- Back disc of a fan wheel that moves 573 m³/h of air in a cleanroom air shower. It joins the blades to the motor.
- Datum: the motor's axis and the face of its rotor flange.
- Motor: external rotor with a 138 mm pilot that passes through the disc. The flange is 176 mm across, with four M5 threads on a 158 mm circle.
- Blades: nine, of aluminium, 2 mm thick and 66 mm wide, about 25 g each. They stand on the disc between radii of 100 and 139 mm. A shroud joins their other edges.
- Duty: 2800 rpm, 480 W at the rotor, running for up to a minute at a time.
- The wheel must run true enough to be balanced.
- The housing comes no nearer to the axis than 160 mm.
- 600 a year; air at 5 to 35 °C.

A flat ring does this job: 280 mm outside, 2 mm thick, laser-cut from aluminium 5052-H32. The alloy welds to the aluminium blades, and the disc weighs 0.25 kg where steel would weigh 0.74.

- **Bore 138.2 mm:** it fits the 138 mm pilot with 0.1 mm a side. The pilot centres the wheel, and the welded wheel is balanced on this bore.
- **Four 5.5 mm holes on 158 mm:** they clear the M5 screws, so the screws clamp and don't fight the pilot.
- **Outside 280 mm:** the disc reaches at least 1 mm past the blades' tips, so their whole edge stands on metal.

The loads are small. The rim runs at 41 m/s, which gives a hoop stress of about 2700 x 41² = 4.5 MPa. Each blade pulls outward with 0.025 x 0.12 x 293² = 258 N, and the shroud takes part of that. The torque is 480 / 293 = 1.6 N m.

CAD program (build123d, mm):

```python
"""Impeller disc."""

import math
from build123d import *

WHEEL_D = 280
WHEEL_T = 2
MOTOR_D = 138
ROTOR_BOLTS = 158
CLEAR = {3: 3.4, 4: 4.5, 5: 5.5, 6: 6.6, 8: 9}


def circle(d, count=4, start=45):
    return [(d / 2 * math.cos(a), d / 2 * math.sin(a)) for a in (math.radians(start + 360 * k / count) for k in range(count))]


outside = WHEEL_D
bore = MOTOR_D + 0.2
t = WHEEL_T
holes = circle(ROTOR_BOLTS)
d = CLEAR[5]

with BuildPart() as part:
    with BuildSketch():
        Circle(outside / 2)
        Circle(bore / 2, mode=Mode.SUBTRACT)
        if holes:
            with Locations(*holes):
                Circle(d / 2, mode=Mode.SUBTRACT)
    extrude(amount=t)

result = part.part
```
